Two upright rails carry the live interior of a panelboard inside its steel box. This is the left one. Places are in mm from the box's middle: "out" is to the left, heights are positive upward.

- Moulded bases lie on the rail, 18 above the box's back.
- 10-32 thread-rolling screws from the front:
  - bases and supports, 96 out, at -257.5, 260.5, 284.5, 320.5 and 352.5;
  - seven modules, 105 out, 57.15 apart, centred on -21.5;
  - brackets, 108 out, at -239 and 196;
  - accessory kits, 96 out, at -400, -362, -324 and 400.
- Two 1/4-20 studs on the box's back, 131 out, at ±410. Their nuts have flanges 14.6 across and are driven from the front.
- The nearest phase bar's edge is 74 out and 12 above the rail; keep 12.7 from it.
- Load: half of 10 kg, before breakers.
- It earths the brackets to the box.
- 4,000 a year.

Bases at one level and studs at another, 18 mm lower and further out, lead to a Z section. The foot points outward, so a nut driver reaches the studs past the mouldings. Its flat part is 15 mm wide, just enough for the 14.6 mm nut flange.

The upper flange starts 88 mm from the middle. The bar's edge is 14 mm further in and 12 mm higher, so the gap is √(14² + 12²) = 18 mm, against the 12.7 mm required.

Galvanised steel, 2 mm thick, needs no paint and so conducts at every joint. The blank is punched on a turret and bent twice on a brake, which suits 4,000 a year.

All 18 screw holes have collars 1.3 mm deep. That makes 3.3 mm of thread, about four turns of 10-32, where the plain sheet would give two and a half. The stud holes are slots, 11 x 7 mm, with the length upright: they allow 4.6 mm of error over the 820 mm between studs.

The part in CadQuery (millimetres):

```python
"""Left rail. Origin: the box's middle, level with the rail's top; Y is up, Z toward the front."""

import cadquery as cq

PILOT_10 = 4.4
COLLAR_H = 1.3
STUD_X = 131
STUD_Y = 410
POLE, ROWS = 19.05, 21  # 3/4 in plug-on and bolt-on branch breakers
STACK_Y, STACK_HALF = -21.5, POLE * ROWS / 2
FIX_Y = 217.5
RAIL_L, RAIL_T, RAIL_H, RAIL_IN, RAIL_WEB, RAIL_OUT = 838, 2, 18, 88, 120.5, 138.5
STUD_SLOT, KIT_HOLE_YS = (11, 7), (-400, -362, -324, 400)  # for studs and accessory kits
BRACKET_SCREW_X = 108
MODULE = 3 * POLE
MODULE_YS = [k * MODULE for k in range(3, -4, -1)]
BASE_HALF = 90
MODULE_HALF = 98
BASE_SCREW_X, MODULE_SCREW_X = BASE_HALF + 6, MODULE_HALF + 7
END_BASE_EAR = 36
LUG_BASE_EAR = 106
SUPPORT_SCREWS = (82, 142, 174)

EAR_YS = [STACK_HALF + LUG_BASE_EAR, -STACK_HALF - END_BASE_EAR, *(STACK_HALF + y for y in SUPPORT_SCREWS)]
RAIL_HOLES = [(x, STACK_Y + y) for x, ys in ((BASE_SCREW_X, EAR_YS), (MODULE_SCREW_X, MODULE_YS), (BRACKET_SCREW_X, (FIX_Y, -FIX_Y))) for y in ys]
RAIL_HOLES += [(BASE_SCREW_X, y) for y in KIT_HOLE_YS]
side = -1

# Z section, with the web's two faces at web_in and web_out
web_in, web_out = side * (RAIL_WEB - RAIL_T / 2), side * (RAIL_WEB + RAIL_T / 2)
section = [
    (side * RAIL_IN, 0),
    (web_out, 0),
    (web_out, RAIL_T - RAIL_H),
    (side * RAIL_OUT, RAIL_T - RAIL_H),
    (side * RAIL_OUT, -RAIL_H),
    (web_in, -RAIL_H),
    (web_in, -RAIL_T),
    (side * RAIL_IN, -RAIL_T),
]
near = cq.selectors.NearestToPointSelector
rail = (
    cq.Workplane("XZ")
    .polyline(section)
    .close()
    .extrude(RAIL_L / 2, both=True)
    # bends: inner radius RAIL_T, outer radius 2 * RAIL_T
    .edges(near((web_out, 0, 0)) + near((web_in, 0, -RAIL_H)))
    .fillet(2 * RAIL_T)
    .edges(near((web_in, 0, -RAIL_T)) + near((web_out, 0, RAIL_T - RAIL_H)))
    .fillet(RAIL_T)
)

# Holes with a collar drawn down from the underside of the sheet
places = [(side * x, y) for x, y in RAIL_HOLES]
collars = (
    cq.Workplane("XY", origin=(0, 0, -RAIL_T))
    .pushPoints(places)
    .circle((PILOT_10 + RAIL_T) / 2)
    .extrude(-COLLAR_H)
)
holes = cq.Workplane("XY").pushPoints(places).circle(PILOT_10 / 2).extrude(-RAIL_H)

stud_slots = (
    cq.Workplane("XY")
    .pushPoints([(side * STUD_X, STUD_Y), (side * STUD_X, -STUD_Y)])
    .slot2D(*STUD_SLOT, angle=90)
    .extrude(-RAIL_H)
)

result = rail.union(collars).cut(holes).cut(stud_slots)
```
